Each front wheel of our mower has its drive in a housing split level with the wheel axis. Yours is the lower half; one shape must serve left and right. 60,000 a year, wet and muddy.

Along the axis, in mm from the mower's centre: gearmotor Ø33 from 17, Ø36 from 22 to 66, Ø42 to 120; a plate 46.2 square at 120 to 123; a matching flange at 146 to 149 on a bearing sleeve Ø34.5, which runs out past 172.

The housing swings on plain bushes, Ø12 outside, lying fore and aft at 10, flanges against faces at ±31. The upper half has 3.1 mm screw pilots at 30 and 160, ±31.5 to the side. At 100, 35 to the rear, a post of up to Ø8.5 passes through, with a Ø16 washer below from which the lifted wheel hangs.

The motor's Ø4 lead leaves sideways near 63. The wheel pushes up with 157 N at 220; drive torque peaks at 10 N m.

The half has to cradle a round motor, hold two square plates and carry bushes. Moulded in glass-filled nylon, it gets all of that in one piece, stiff enough for the wheel's load.

The tube is 53 mm outside with a 3 mm wall. Ribs inside, at 18.1 and 21.15 mm radius, hold the motor and gearbox with 0.1 to 0.15 mm of play. Toward the wheel the tube becomes a box. Two pockets there, 3.5 mm wide at the parting and 3.05 mm at the bottom, take the square plates and stop them from turning under the 10 N m.

A 3 mm flange runs along both sides, with 4.5 mm screw holes. Round ears carry 9.6 mm holes for the post, and the washer catches under them.

Half bores for the bushes and half channels for the lead lie in the parting face. Everything therefore draws straight out of a two-plate mould. The shape is the same fore and aft, so one mould makes both sides.

The lead's channels lie at the parting, so with no other way out water would stand 20.8 mm deep in the tube, round the gearmotor. A 5 mm hole therefore goes straight down through the floor at 16, 65, 109, 134 and 160, one for each bay between the ribs. The channels, 2.7 mm deep, would alone leave only 0.3 mm of the 3 mm flange, too thin to fill; a ridge 10 mm wide and 1.7 mm high under each makes that 2 mm.

The model, in FreeCAD:

```python
"""Lower axle housing."""

import math
import FreeCAD as App
import Part
from FreeCAD import Vector

SIDES = (1, -1)


def lean(degrees, height):
    return math.tan(math.radians(degrees)) * abs(height)


def pairs(*points):
    """Each point and its mirror image on the right side."""
    return [(s * p[0], *p[1:]) for p in points for s in SIDES]


def rect(x0, x1, y0, y1, r=0):
    return [(x0, y0, r), (x1, y0, r), (x1, y1, r), (x0, y1, r)]


CLEAR = 4.5
AXLE_PIN_X = 10
TUBE_R = 26.5
TUBE_END = 172
GEARBOX_X = 120
PLATE_T = 3
PLATE_HALF = 23.1
COLLAR_FLANGE_X = 146
AXLE_SCREWS = [(x, s * 31.5) for x in (30, 160) for s in SIDES]
AXLE_HUB = 31
AXLE_SPRINGS = pairs((100, 35))
AXLE_EAR = 3
AXLE_LEAD = [(24, 20.7), (52, 20.7), (74.5, 39.6)]  # the lead's way from the motor's end, along it and out through the wall
RIDGE_W, RIDGE_H = 10, 1.7  # under each of the lead's channels: leaves 2 mm of wall there
DRAIN_D, DRAINS = 5, (16, 65, 109, 134, 160)  # one for each bay between the ribs


def outline(corners, z=0.0, grow=0.0):
    """A closed wire at height z through corners (x, y, radius), moved outward by grow."""
    points = [Vector(c[0], c[1], z) for c in corners]
    hand = math.copysign(1, sum(a.cross(b).z for a, b in zip(points, points[1:] + points[:1])))
    bends = []
    for k, (corner, p) in enumerate(zip(corners, points)):
        a = (p - points[k - 1]).normalize()
        b = (points[(k + 1) % len(points)] - p).normalize()
        tip = p + (a + b).cross(Vector(0, 0, hand)) * (grow / (1 + a.dot(b)))
        if len(corner) < 3 or not corner[2]:
            bends.append([tip])
            continue
        r = max(corner[2] + grow * math.copysign(1, a.cross(b).z * hand), 0.4)
        half = math.acos(a.dot(b)) / 2
        middle = tip + (b - a).normalize() * (r * (1 / math.cos(half) - 1))
        bends.append([tip - a * (r * math.tan(half)), middle, tip + b * (r * math.tan(half))])
    edges = []
    for bend, following in zip(bends, bends[1:] + bends[:1]):
        if len(bend) > 1:
            edges.append(Part.Arc(*bend).toShape())
        edges.append(Part.LineSegment(bend[-1], following[0]).toShape())
    return Part.Wire(edges)


def block(corners, z0, z1, draft=1.0):
    """An outline at z0, drawn to z1 and narrowing by the draft."""
    return Part.makeLoft([outline(corners, z0), outline(corners, z1, -lean(draft, z1 - z0))], True, True)


def post(d, z0, z1, at=(0, 0), draft=1.0):
    """A round of diameter d at z0, drawn up to z1 and narrowing by the draft."""
    base = Vector(at[0], at[1], z0)
    if not draft:
        return Part.makeCylinder(d / 2, z1 - z0, base)
    return Part.makeCone(d / 2, d / 2 - lean(draft, z1 - z0), z1 - z0, base)


def rod(d, start, end):
    way = Vector(*end) - Vector(*start)
    return Part.makeCylinder(d / 2, way.Length, Vector(*start), way)


def turned(profile):
    """A solid of revolution about x from corners (radius, x)."""
    points = [Vector(x, 0, -r) for r, x in profile]
    face = Part.Face(Part.makePolygon(points + points[:1]))
    return face.revolve(Vector(0, 0, 0), Vector(1, 0, 0), 360)


def lead_way(side, d=5.4, beyond=0.2):
    """The slanted hole for the motor's lead, behind or ahead of the axle."""
    a, b = (Vector(x, side * y, 0) for x, y in AXLE_LEAD[1:])
    return rod(d, a - (b - a) * 0.35, b + (b - a) * beyond)


def lead_ridge(side):
    """The ridge along one of the lead's channels, from inside the tube to just past the flange's edge."""
    (x0, y0), (x1, y1) = AXLE_LEAD[1:]
    slant, end = (x1 - x0) / (y1 - y0), 37
    half, far = RIDGE_W / 2 * math.hypot(1, slant), x0 + slant * (end - y0)
    return block([(x0 - half, side * y0), (x0 + half, side * y0), (far + half, side * end), (far - half, side * end)], 0, AXLE_EAR + RIDGE_H)


def axle_half():
    """Half of one wheel's housing, over z = 0, about the axle. It is alike ahead and behind, and so serves both sides."""
    inner, box = TUBE_R - 3, GEARBOX_X - 2.8
    ears = [(AXLE_SPRINGS[0][0], s * AXLE_SPRINGS[0][1]) for s in SIDES]

    def span(a, b, y, r=0):
        return rect(a, b, -y, y, r)

    def eyes(d, inward, out):
        return [rod(d, (AXLE_PIN_X, s * inward, 0), (AXLE_PIN_X, s * out, 0)) for s in SIDES]

    bay = [
        (0, 4.1), (inner, 4.7), (inner, 28.5), (18.1, 28.7), (18.1, 31), (inner, 31.2),
        (inner, 98), (21.15, 98.1), (21.15, 100.4), (inner, 100.5), (inner, box),
        (21.15, box + 0.1), (21.15, GEARBOX_X + 1), (21.7, GEARBOX_X + 1), (21.7, 130),
        (17.4, 130), (17.4, 160), (17.15, 160), (17.15, TUBE_END + 1), (0, TUBE_END + 1),
    ]
    half = turned([(0, 1.8), (TUBE_R, 2.5), (TUBE_R, box + 1), (0, box + 1)])
    half = half.fuse([
        block(span(box, TUBE_END, TUBE_R + 0.3), 0, TUBE_R + 0.01, draft=0.7),
        block(span(23, 167, 36.5, 5), 0, AXLE_EAR),
        *[post(16, 0, AXLE_EAR, p) for p in ears],
        *[lead_ridge(s) for s in SIDES],
    ])
    half = half.cut(turned(bay))
    half = half.fuse(eyes(17, 23, AXLE_HUB) + [block(rect(3.5, AXLE_PIN_X + 8.5, s * 21.5, s * 23.6), 0, 10, draft=-0.6) for s in SIDES])
    half = half.cut([block(span(x - 0.25, x + PLATE_T + 0.25, PLATE_HALF + 0.4), 0, PLATE_HALF + 0.1, draft=0.55) for x in (GEARBOX_X, COLLAR_FLANGE_X)])
    half = half.cut([
        block(span(a, b, PLATE_HALF + 0.7), 0, PLATE_HALF + 0.4, draft=0.7)
        for a, b in ((GEARBOX_X + 5.4, COLLAR_FLANGE_X - 2.4), (COLLAR_FLANGE_X + 5.4, TUBE_END - 2.6))
    ])
    # the lead passes a notch in the rib; the spare hole ahead keeps the shape alike fore and aft
    half = half.cut([block(span(27.5, 32.2, inner + 0.3), 0, 2.7), *[lead_way(s) for s in SIDES]])
    half = half.cut(eyes(12, 20, 40) + [post(9.6, -1, AXLE_EAR + 1, p, 0) for p in ears])
    half = half.common(Part.makeBox(220, 120, 50, Vector(-20, -60, 0)))
    return half.removeSplitter()


lower = axle_half().mirror(Vector(0, 0, 0), Vector(0, 0, 1))
lower = lower.cut([post(CLEAR, -5, 1, p, 0) for p in AXLE_SCREWS])
lower = lower.cut([post(DRAIN_D, -30, -20, (x, 0), 0) for x in DRAINS])  # through the floor only

result = lower
Part.show(result)
```
